A rectangular steel tube, 60 × 30 mm with 3 mm walls, is drawn up against the 4 mm roof of a socket by M10 bolts, and at each bolt it needs a strong thread that doesn't let the tube collapse. The bolts are 25 mm long, sit on 2 mm washers above the roof in 11 mm holes, and enter the tube's wide top face 14 mm to either side of its centre line. Each is tightened to about 27 kN and may be pulled by a further 8 kN when the vehicle hits a kerb; with four in every machine, that makes 1,200 a year, out in the rain.

A 3 mm wall holds only two turns of M10 thread, and a nut inside the tube couldn't be reached. So a solid boss passes through the whole tube, 30 mm high, and is welded to both walls. The bolt's pull then goes into top and bottom alike.

After washer and roof, 19 mm of bolt is left in the boss, nearly two diameters, which is ample in mild steel. S235 is chosen because it welds and taps easily.

The 18 mm diameter leaves 4 mm round the thread. Its top presses on the roof round the 11 mm hole with 27 kN / 159 mm² = 170 MPa, below the steel's 235.

It is turned from bar with 1.5 mm chamfers at both ends. The weld fills them and is dressed flush, so the beam still slides into its socket. The thread is cut after welding, to be true to the finished beam, and is kept free of paint.

CAD program (build123d, mm):

```python
"""Beam boss."""

import functools
from build123d import *

BEAM_H = 30
REAR_BOLT = (10, 25)
CRUSH_D = {8: 14, 10: 18}
WELD_PREP = 1.5
LEAD = 0.5


def beam_insert(thread, hole):
    """Passes through a beam at a bolt; welded in its chamfers, dressed flush, and then drilled."""
    with BuildPart() as tube:
        Cylinder(CRUSH_D[thread] / 2, BEAM_H)
        chamfer(tube.edges().filter_by(GeomType.CIRCLE), WELD_PREP)
        with Locations((0, 0, BEAM_H / 2)):
            CounterSinkHole(hole / 2, hole / 2 + LEAD, counter_sink_angle=90)
    return tube.part


@functools.cache
def make_beam_boss():
    """Tapped for a socket's bolt."""
    return beam_insert(REAR_BOLT[0], REAR_BOLT[0])


result = make_beam_boss()
```
